Fitters open this cover to change the backup cells of a welding robot, so it must come off upward with hand tools and keep spatter out. The tray below is 188 mm long and 101 mm wide outside. Measured from its underside, the front wall is 126.8 mm high, the rear and far walls 96 mm, and the near wall only 20 mm. M5 threads wait in the near wall 53 and 122 mm behind the front, 11 mm up; in the far wall 82 mm behind, 44 mm up; and on a post 127 mm high, 82 mm behind the front and 28 mm off centre toward the near side. A cable grommet 47 mm across stands out from the far wall, 152 mm behind the front and 68 mm up, with its cable in place. A stay 3 mm thick lies against the outside of the far wall, up to 28 mm above the underside. Yearly need: 1,500.

The tray already closes front and rear, so the lid only needs a top, a slope down to the lower rear wall, and two sides. That is one laser-cut blank of 1.5 mm DC01 with three bends and two short welds. The load is only knocks, and thin sheet keeps it light to handle.

The top is level for 124 mm, then falls at 25° to just above the rear wall. If the slope were only as wide as the flat of the top, 98 mm, a slit 1.5 mm wide and 69 mm long would stay open between each of its edges and the side next to it, and spatter would fall through. A slit as wide as the sheet is thick is also hard to weld cleanly. So the slope is 100 mm wide between sides that stand 101 mm apart. That leaves 0.5 mm at each edge, and both seams are welded shut along their whole length before the lid is coated. Each weld also fills the bend relief at its upper end, which is 6 mm long and at most 2.5 mm high. The near side reaches down to the tray's floor, because the tray is open there; with the lid off, the cells are free from that side as well. The far side stops 36.5 mm above the underside and overlaps the tray's wall by about 60 mm.

A notch 50 mm wide, open at the bottom, passes the grommet with 1.5 mm at each side, so the lid lifts off without disturbing the cable. The two deep sides face each other, so the last bend needs a gooseneck punch. Powder coat finishes it.

CAD program (FreeCAD, mm):

```python
"""Battery lid.

The origin is the middle of the top's front edge, on its underside: 127 mm above the tray's underside.
x runs forward, so places behind the front are negative; y runs toward the near side, and z up.
"""

import math

import FreeCAD as App
import Part
from FreeCAD import Vector

CLEARANCE = {3: 3.4, 4: 4.5, 5: 5.5, 6: 6.6, 8: 9, 16: 17.5}

THIN = 1.5
BATTERY_BOX = (188, 104, 128.5)
LID_POST = (-82, 28)
LID_SCREWS = [(-53, 11), (-122, 11)]
LID_FAR_SCREW = (-82, 44)
LID_HALF, LID_TOP, LID_SLOPE = BATTERY_BOX[1] / 2 - 2 * THIN, 124, 25
WELD_GAP = 0.5  # between each edge of the slope and its side; the weld that fills it isn't drawn
# (x from the top's middle, distance down from the bend) or (x, distance, corner radius)
LID_SIDE = [(-62, 0), (62, 0), (62, 125, 2), (-120, 125, 3), (-126, 116, 3), (-126, 27, 3), (-70, 1), (-62, 1)]
LID_FAR_SIDE = [*LID_SIDE[:2], (62, 89, 2), (-65, 89, 2), (-65, 32, 24), (-115, 32, 24), (-115, 89, 2), (-126, 89, 3),
                *LID_SIDE[5:]]  # its notch clears the harness's grommet


def outline(points):
    """A flat face from (corner, radius) pairs; a radius of 0 leaves the corner sharp."""
    rounds = []
    for k, (p, radius) in enumerate(points):
        if not radius:
            rounds.append((p, p, p))
            continue
        a = (points[k - 1][0] - p).normalize()
        b = (points[(k + 1) % len(points)][0] - p).normalize()
        half = a.getAngle(b) / 2
        reach = radius / math.tan(half)
        middle = p + (a + b).normalize() * (radius / math.sin(half) - radius)
        rounds.append((p + a * reach, middle, p + b * reach))
    edges = []
    for k, (start, middle, end) in enumerate(rounds):
        before = rounds[k - 1][2]
        if before.distanceToPoint(start) > 1e-6:
            edges.append(Part.LineSegment(before, start).toShape())
        if points[k][1]:
            edges.append(Part.Arc(start, middle, end).toShape())
    return Part.Face(Part.Wire(edges))


def side_plate(points, screws, y):
    """A side below its bend, from y to y + THIN, with its screws' holes."""
    face = outline([(Vector(p[0] - LID_TOP / 2, y, -THIN - p[1]), p[2] if len(p) == 3 else 0) for p in points])
    plate = face.extrude(Vector(0, THIN, 0))
    for x, z in screws:
        centre = Vector(x, y - 1, z - (BATTERY_BOX[2] - THIN))
        plate = plate.cut(Part.makeCylinder(CLEARANCE[5] / 2, THIN + 2, centre, Vector(0, 1, 0)))
    return plate


def slope_point(radius, angle):
    """A point on the slope's bend, at that angle back from upright."""
    a = math.radians(angle)
    return Vector(-LID_TOP - radius * math.sin(a), -LID_HALF, -THIN + radius * math.cos(a))


# The top, with the bends to both sides
outer, inner = LID_HALF + 2 * THIN, LID_HALF + THIN
section = [(-outer, -THIN, 0), (-outer, THIN, 2 * THIN), (outer, THIN, 2 * THIN), (outer, -THIN, 0),
           (inner, -THIN, 0), (inner, 0, THIN), (-inner, 0, THIN), (-inner, -THIN, 0)]
top = outline([(Vector(-LID_TOP, y, z), radius) for y, z, radius in section]).extrude(Vector(LID_TOP, 0, 0))
top = top.cut(Part.makeCylinder(CLEARANCE[5] / 2, THIN + 2, Vector(*LID_POST, -1)))

# The slope and its bend
bend = Part.Face(Part.Wire([
    Part.LineSegment(slope_point(THIN, 0), slope_point(2 * THIN, 0)).toShape(),
    Part.Arc(*[slope_point(2 * THIN, a) for a in (0, LID_SLOPE / 2, LID_SLOPE)]).toShape(),
    Part.LineSegment(slope_point(2 * THIN, LID_SLOPE), slope_point(THIN, LID_SLOPE)).toShape(),
    Part.Arc(*[slope_point(THIN, a) for a in (LID_SLOPE, LID_SLOPE / 2, 0)]).toShape(),
])).extrude(Vector(0, 2 * LID_HALF, 0))
slope_half = LID_HALF + THIN - WELD_GAP
slope = Part.makeBox(69, 2 * slope_half, THIN, Vector(-LID_TOP - 69, -slope_half, 0))
slope.rotate(Vector(-LID_TOP, 0, -THIN), Vector(0, -1, 0), LID_SLOPE)

far_side = side_plate(LID_FAR_SIDE, [LID_FAR_SCREW], -outer)
near_side = side_plate(LID_SIDE, LID_SCREWS, inner)

result = top.multiFuse([bend, slope, far_side, near_side]).removeSplitter()
Part.show(result)
```
